- Carries a robot's tool flange below the reducer that turns it.
- Datum: the reducer carrier's face, z downward; angles run from the dowel, clockwise seen from above.
- Carrier: a nose of 50 mm, 7 mm high; twelve M8 threads on a 108 mm circle, one of them in line with the dowel; an 8 mm dowel at radius 40, whose radius may vary by up to 1 mm. A grease plug sits in the centre and must be reachable.
- Tool flange: meets the spindle at z = 70 with a 92 mm neck, a 40 mm spigot and six M10 screws on a 60 mm circle, the first at 30°.
- A fixed skirt of 134 mm bore surrounds it down to z = 41.
- A 6 mm setting pin enters at z = 26, at 255°.
- Torque 400 N m, peak 1,000; tilting moment about 675 N m.
- 120 a year.

The spindle must run true at both ends, so it is turned from C45 bar. At 124 mm across it leaves 5 mm inside the skirt and wraps the M8 circle.

Twelve M8 screws run its full 70 mm length. At about 30 kN each, their friction holds 12 x 30 x 0.15 x 0.054 = 2.9 kN m. Their heads lie on the lower face, just outside the 92 mm neck. Six M10 threads, 22 mm deep, take the flange; at 48 kN each they hold 1.3 kN m, still above the peak.

A 50 mm recess centres it on the nose. If the dowel fitted a round hole, the two would fight over the centre. It gets a radial slot of 10 x 8.04 mm, which sets only the angle and allows 1 mm either way.

The 40 mm bore takes the flange's spigot and lets a key reach the grease plug. A blind 6 mm hole receives the setting pin.

CAD program (CadQuery, mm):

```python
"""Spindle. Bolted to the tool reducer's carrier on z = 0; it reaches down through the skirt along +z."""

import math
import cadquery as cq

PLAY = 0.04
FACED = 1  # the faces that reducers are bolted to are milled this deep after welding and stress relief
TOOL_GEAR = dict(ratio=81, flange=159, pilot=133, carrier=122, seat=38, rim=14, length=66, circle=146, screws=16, screw=6, nose=50, rear=60)
WRIST_FLOOR = -100
FLOOR_T = 30
TOOL_ZERO_PIN, TOOL_ZERO_ANGLE, TOOL_ZERO_Z = 6, 255, -135  # a pin through the skirt into the spindle masters the tool axis
SPINDLE_D = 124
SPINDLE_LENGTH = 70
SPINDLE_CIRCLE = 108
NECK_CIRCLE = 60
SPINDLE_SLOT, SPINDLE_SLOT_DEPTH, SPINDLE_SLOT_LEAD = (10, 8 + PLAY), 12, 0.5  # radial, so that the carrier's pilot centres the spindle and its dowel only clocks it
PITCH = {3: 0.5, 4: 0.7, 5: 0.8, 6: 1, 8: 1.25, 10: 1.5, 12: 1.75, 16: 2, 20: 2.5}
CORE = {3: 2.5, 4: 3.3, 5: 4.2, 6: 5, 8: 6.8, 10: 8.5, 12: 10.2, 16: 14, 20: 17.5}
CLEAR = {3: 3.4, 4: 4.5, 5: 5.5, 6: 6.6, 8: 9, 10: 11, 12: 13.5, 16: 17.5, 20: 22}


def polar(r, angle):
    return r * math.cos(math.radians(angle)), r * math.sin(math.radians(angle))


TOOL_FACE = WRIST_FLOOR + FLOOR_T - FACED - TOOL_GEAR["seat"]
SPINDLE_PIN = polar(40, 0)

# turned body; edges that stand out are chamfered, the corner inside the nose's recess stays sharp
spindle = (
    cq.Workplane("XY")
    .circle(SPINDLE_D / 2)
    .circle(40 / 2)
    .extrude(SPINDLE_LENGTH)
    .cut(cq.Workplane("XY").circle(TOOL_GEAR["nose"] / 2).extrude(9))
    .edges("%CIRCLE")
    .filter(lambda e: abs(e.Center().z - 9) > 0.01 or e.radius() < 40 / 2 + 0.01)
    .chamfer(1)
)

# screws into the carrier
spindle = spindle.cut(
    cq.Workplane("XY")
    .polarArray(SPINDLE_CIRCLE / 2, 0, 360, 12)
    .circle(CLEAR[8] / 2)
    .extrude(SPINDLE_LENGTH)
)

# slot for the carrier's dowel
x, y = SPINDLE_PIN
spindle = (
    spindle.cut(cq.Workplane("XY").center(x, y).slot2D(*SPINDLE_SLOT).extrude(SPINDLE_SLOT_DEPTH))
    .edges(cq.selectors.BoxSelector((x - 6, y - 5, -0.1), (x + 6, y + 5, 0.1)))
    .chamfer(SPINDLE_SLOT_LEAD)
)

# zero pin, square to the round outside
outside = cq.Plane(
    origin=(*polar(SPINDLE_D / 2, TOOL_ZERO_ANGLE), TOOL_FACE - TOOL_ZERO_Z),
    xDir=(0, 0, 1),
    normal=(*polar(1, TOOL_ZERO_ANGLE), 0),
)
spindle = spindle.cut(cq.Workplane(outside).circle(TOOL_ZERO_PIN / 2).extrude(-10))

# blind threads for the neck, drilled three pitches deeper
neck_screws = cq.Workplane("XY", origin=(0, 0, SPINDLE_LENGTH)).polarArray(NECK_CIRCLE / 2, 30, 360, 6)
spindle = spindle.cut(neck_screws.circle(10 / 2).extrude(-22))
spindle = spindle.cut(neck_screws.circle(CORE[10] / 2).extrude(-22 - 3 * PITCH[10]))

result = spindle
```
